Needed: 1,200 a year of a small insulating seat for a wound ring on an RF power board. The ring lies flat, 28 mm across its winding, and must sit 3 mm above the board, because the copper below is at a different voltage (up to 300 V peak at 13.56 MHz).

Four stiff wire ends, 1.6 mm thick, come straight down through your part into the board. From the ring's centre they are at (−9, 0), (−3, 9), (3, 9) and (9, 0) mm. They are soldered with the part in place, and they run hot from 8.6 A. Neighbouring parts leave a circle of 30 mm. The wires hold the ring down; nothing else fastens it.

RF voltage and soldering heat pick the material. PTFE has very low loss at 13.56 MHz and isn't hurt by a soldered wire passing through it, where a common thermoplastic would soften.

The shape is a disc sawn from 28 mm rod, 3 mm thick, so it supports the winding out to its edge, sets the height asked for and stays inside the 30 mm circle. PTFE is awkward to mould, and slicing and drilling rod needs only a simple jig.

Four 2 mm holes match the wire ends. They leave 0.2 mm all round each 1.6 mm wire, enough to thread four stiff ends at once, yet they still keep the ends in line for the board. The closest two holes have 4 mm of PTFE between them. There are no screws or clips, since the soldered wires trap the disc under the ring.

The model, in CadQuery:

```python
"""Feed spacer."""

import cadquery as cq

FEED_CORE = (23, 14, 7)
FEED_BUILD = 2.5
FEED_WIRE = 1.6
FEED_LEADS = [(-9, 0), (-3, 9), (9, 0), (3, 9)]
SPACER_T = 3
LEAD_PLAY = 0.2

result = (
    cq.Workplane("XY")
    .circle((FEED_CORE[0] + 2 * FEED_BUILD) / 2)
    .extrude(SPACER_T)
    .faces(">Z")
    .workplane(origin=(0, 0, SPACER_T))
    .pushPoints(FEED_LEADS)
    .hole(FEED_WIRE + 2 * LEAD_PLAY)
)
```
